Cushions half of a chest belt on a walking exoskeleton, worn for hours by someone who may not feel a pressure sore coming.

- Datum: the belt's anchor on the side plate; lengths run forward along its inner face.
- Belt: 50 mm webbing, 2 mm thick. It runs straight for 22 mm, bends 55° round a 50 mm radius, runs straight for 40 mm, bends 35° round an 80 mm radius, then runs straight across the chest.
- Buckle: its half reaches 45 mm from the wearer's middle line. The second bend ends 59 mm from that line.
- On one side, a 20 mm wide webbing loop also goes round the pad, to hold the belt's free end. There the webbing slides through the buckle, by up to 40 mm in or out as the frame's width is set; on the other side it is sewn to the buckle.
- Load: 727 N for seconds, when the wearer stands up with both hips at their peak of 100 N·m, 275 mm below the belt; shared by both halves.
- Left and right take the same piece; 40 a year.

The pad has to stay on the belt's curve while the buckle is open, or it would fold as the belt is closed. So it is cut from 6 mm foam sheet, formed warm to the belt's bends and glued to its inner face.

Its outer face follows the webbing: 22 mm straight, the 55° bend, 40 mm straight, the 35° bend and a last 59 mm. The blank is about 213 mm long. It ends at the wearer's middle line, so the whole buckle lies over foam. The buckle's back stands 0.5 mm nearer the body than the webbing, and presses that far into the foam.

Where the webbing slides through the buckle, a last straight of 20 mm is too little: the pad would stop 39 mm from the middle line, and let out by more than 6 mm, the buckle's edge would lie bare on the chest. With 59 mm, 45 − 40 = 5 mm of foam still lie behind that edge at the full 40 mm; the buckle then bridges a gap of 40 mm between the two halves. Foam glued to within 39 mm of the middle line would also run into the buckle's bar once the belt is drawn in by 12 mm. So on this side the pad is glued only as far as the start of the second bend. That is 81 mm of webbing from the bar, and still 41 mm when the belt is drawn in by 40 mm. On the other side it is glued right up to the buckle. Its front runs on behind the buckle, and is trimmed on the wearer where the two halves meet. If the frame is later set more than 40 mm wider, a trimmed pad is replaced. On the sliding side up to 106 mm of it then lies loose, held to the belt's curve only by its forming, and can still fold. So whoever closes the belt lays it flat by hand first, and then feels behind the buckle that it has stayed flat.

Round the pad, the loop for the free end would put 2 mm of webbing against the body. So the belt keeper's designer is asked to sew it round the belt and its free end alone, 52 × 5 mm inside and with its lap on the outside, and the pad is glued over it. A groove across the middle of the 40 mm straight, 22 mm wide and 2 mm deep, takes the loop, so that the side towards the body stays even, with 4 mm of foam over the webbing. A rib on the forming block presses it in. On the other half, an offcut of the same webbing is glued in to fill it.

At 76 mm it is 13 mm wider than the webbing on each side, which keeps the belt's edges off the body. Seen from the front, each half covers about 153 mm of chest. Only the 50 mm that the webbing and the buckle back carry load, so 727 N over two halves is 727 / (2 × 50 × 153) = 0.048 MPa, or 727 / (50 × 266) = 0.055 MPa when the belt is drawn in by 40 mm and the pad trimmed to match. That may last for the seconds of standing up, not for hours: the skin's small vessels close at about 0.0043 MPa, which is 0.0043 × 2 × 50 × 153 = 66 N on the belt, and 0.0043 × 50 × 266 = 57 N when it is drawn in by 40 mm. So the belt is closed no more than snugly, and the skin under it is looked at after each use. The strip with its groove is the same for both sides when turned over.

The part in OpenSCAD (millimetres):

```openscad
// Chest belt pad. x runs outward from the wearer's middle line, -y forward; the belt's anchor is at x = 159, y = -24, and z = 0 is the middle of its width.

$fn = 360;

HINGE_X = 157;
BAR_T = 10;
KNUCKLE = 16;
RAIL_X = HINGE_X + KNUCKLE;
CHEST_T = 5;
CHEST_JOG = 12;
EXTENSION = [58, 120, 5];
EXTENSION_X = RAIL_X + BAR_T - CHEST_JOG - CHEST_T - EXTENSION[2];
WEB_T = 2;
WEB_BAR = 5;
BELT_CURVE = [55, 50, 40, 80];  // first turn, its radius, the straight, the second radius
FOAM_T = 6;
BELT_PAD_W = 76;
BELT_PAD_FRONT = 59;  // from the second bend to the wearer's middle line, behind the buckle
KEEPER_GROOVE_W = 22;  // for the loop of 20 that holds the belt's free end

CHEST_ANCHOR = [EXTENSION_X, WEB_BAR - EXTENSION[0] / 2, 22];
BELT_PAD_START = [CHEST_ANCHOR[0] - WEB_T - FOAM_T, CHEST_ANCHOR[1]];
BELT_PAD_HEADING = -90;

// Straights and bends [angle, inner radius]
BELT_PAD = [
    CHEST_ANCHOR[2],
    [-BELT_CURVE[0], BELT_CURVE[1] - FOAM_T],
    BELT_CURVE[2],
    [BELT_CURVE[0] - 90, BELT_CURVE[3] - FOAM_T],
    BELT_PAD_FRONT
];

function polar(r, angle) = r * [cos(angle), sin(angle)];

// The points and headings along a bent sheet of thickness t, which lies left of that line
function stations(at, heading, moves, t, i = 0) =
    i == len(moves) ? [[at, heading]] :
    let (move = moves[i])
    is_list(move) ?
        let (
            arm = move[0] > 0 ? move[1] + t : -move[1],
            centre = at + polar(arm, heading + 90),
            steps = ceil(abs(move[0]) * $fn / 360),
            end = heading + move[0]
        )
        concat(
            [for (k = [0 : steps - 1])
                let (h = heading + move[0] * k / steps)
                [centre - polar(arm, h + 90), h]],
            stations(centre - polar(arm, end + 90), end, moves, t, i + 1)
        ) :
        concat([[at, heading]], stations(at + polar(move, heading), heading, moves, t, i + 1));

module strip(start, heading, moves, t) {
    line = stations(start, heading, moves, t);
    near = [for (s = line) s[0]];
    far = [for (i = [len(line) - 1 : -1 : 0]) line[i][0] + polar(t, line[i][1] + 90)];
    polygon(concat(near, far));
}

// The loop lies between belt and foam, across the middle of the slanted straight; the groove is as deep as its webbing
module keeper_groove() {
    line = stations(BELT_PAD_START, BELT_PAD_HEADING, [BELT_PAD[0], BELT_PAD[1]], FOAM_T);
    slant = line[len(line) - 1];
    translate(slant[0])
        rotate(slant[1])
            translate([(BELT_CURVE[2] - KEEPER_GROOVE_W) / 2, FOAM_T - WEB_T])
                square([KEEPER_GROOVE_W, FOAM_T]);
}

linear_extrude(BELT_PAD_W, center = true)
    difference() {
        strip(BELT_PAD_START, BELT_PAD_HEADING, BELT_PAD, FOAM_T);
        keeper_groove();
    }
```
